At the outer edge of a panel saw's support frame, a steel tube roller helps the operator to tip boards on. We need the piece that closes each end of the tube and lets it turn on its fixed axle.

The tube is 45 mm outside, and its ends are bored to 42 mm, 16 mm deep. The axle is plain steel bar of 12 mm. The bracket that holds it stands 3.5 mm from the end of the tube.

Half the weight of a 90 kg board, 440 N, can come down close to one end. The roller turns slowly and seldom, in wood dust, and nobody will oil it. Boards must not catch on the end piece. Quantity: 600 a year.

Slow turning, dust and no oil suit a plain plastic bearing better than a ball bearing. Acetal runs dry on steel, so plug and bearing become one piece, turned from bar.

The bore is 12.1 mm, 0.1 mm over the axle, and 18 mm long. With 440 N on one end the pressure is 440 / (12 x 18) = 2 MPa, which is low for acetal.

The plug is 42.15 mm in diameter and 15 mm long. It presses into the tube with 0.15 mm of interference and stops short of the bottom of the seat. Pressing closes the bore by nearly 0.1 mm, so it is reamed to size again afterwards. A head of 44 mm, 3 mm thick, sets the depth. It is 1 mm smaller than the tube, so boards touch only steel, and it leaves 0.5 mm to the bracket. If the roller drifts sideways, acetal rubs there instead of the tube's edge.

The part in FreeCAD (millimetres):

```python
"""Roller end."""

import FreeCAD as App
import Part
from FreeCAD import Vector

LOADING_D = 45
LOADING_SEAT_D = 42
LOADING_SEAT_L = 15


def revolved(profile):
    """Feature: the profile (r, z) turned about z."""
    points = [Vector(r, 0, z) for r, z in profile]
    section = Part.Face(Part.makePolygon(points + points[:1]))
    return section.revolve(Vector(0, 0, 0), Vector(0, 0, 1), 360)


def stepped(start, steps, bore=0, lead=0.5):
    """Feature: a shaft along z from start, in steps of (diameter, end), with a lead-in at both ends."""
    rim, z = [], start
    for d, end in steps:
        rim += [(d / 2, z), (d / 2, end)]
        z = end
    first, last = rim[0][0], rim[-1][0]
    return revolved([(bore / 2, start), (first - lead, start), (first, start + lead), *rim[1:-1], (last, z - lead), (last - lead, z), (bore / 2, z)])


def make_roller_end():
    return stepped(-LOADING_SEAT_L, [(LOADING_SEAT_D + 0.15, 0), (LOADING_D - 1, 3)], bore=12.1)


result = make_roller_end()
Part.show(result)
```
